A two-stroke engine on a spraying drone stands on a plate that floats at four points. At each point one of these parts lies above the plate and one below it.

- The plate is 4 mm thick with 22 mm holes, 68 mm from the crank axis. Through each hole runs a 10 mm sleeve that holds the two outer faces 24 mm apart.
- Thrust is 456 N upward and torque 20.2 N m, so each point takes 114 N along the sleeve and 74 N sideways.
- The plate must be free to sway up to 3 mm.
- Pulses come at 25 Hz at idle and at 56 to 98 Hz in flight. The engine must not resonate at either.
- It must stay in compression without glue.
- Petrol, oil and engine heat.
- 2,400 a year.

Petrol and heat point to FKM, here at 60 Shore A. The sleeve leaves 10 mm above and below the plate. I make the cone 11.5 mm high when free, so fitting squeezes it by 1.5 mm and holds it in place.

It narrows from 30 mm at the plate to 24 mm at its foot. A 22 mm pilot, 2 mm high, centres it in the hole, and two pilots meet in the middle of the 4 mm plate. The bore fits the sleeve at the foot, flares from there to 17 mm at the plate's face and runs straight on through the pilot. That leaves 3.5 mm round the sleeve where the plate sways 3 mm, and the room grows with the lean all the way up from the foot. A flare that reaches 16 mm only at the pilot's end is 15 mm at the plate's face; it leaves 2.5 mm and misses the sway by 0.5 mm.

I estimate that the engine twists on eight of these at 33 Hz, between idle and flight. The lowest flight pulse is 56 / 33 = 1.70 times that, above the 1.41 where isolation starts. This needs a test.

The part is compression-moulded. The mould parts at the widest face, so both halves draw freely.

CAD program (CadQuery, mm):

```python
"""Isolator bush. A cone at its free height, in 60 Shore A; two meet in the engine plate. The engine twists on its eight at about 33 Hz, between idle (25 Hz) and
flight (56 Hz empty, 98 Hz at full throttle). The flared bores let it sway."""

import cadquery as cq

BUSH_D, BUSH_FOOT, BUSH_H, BUSH_SQUEEZE, BUSH_PILOT, BUSH_GAP = 30, 24, 10, 1.5, 22, 3.5  # BUSH_H as fitted; BUSH_GAP round the sleeve lets the plate sway 3 mm
SLEEVE_D = 10
MOUNT_T = 4

BUSH_TOP = BUSH_H + MOUNT_T / 2
BUSH_BORE = [(SLEEVE_D / 2 + BUSH_GAP, BUSH_TOP), (SLEEVE_D / 2 + BUSH_GAP, BUSH_H), (SLEEVE_D / 2, -BUSH_SQUEEZE)]

bush = (
    cq.Workplane("XZ")
    .polyline([(BUSH_FOOT / 2, -BUSH_SQUEEZE), (BUSH_D / 2, BUSH_H), (BUSH_PILOT / 2, BUSH_H), (BUSH_PILOT / 2, BUSH_TOP), *BUSH_BORE])
    .close()
    .revolve(360, (0, 0, 0), (0, 1, 0))
)

result = bush
```
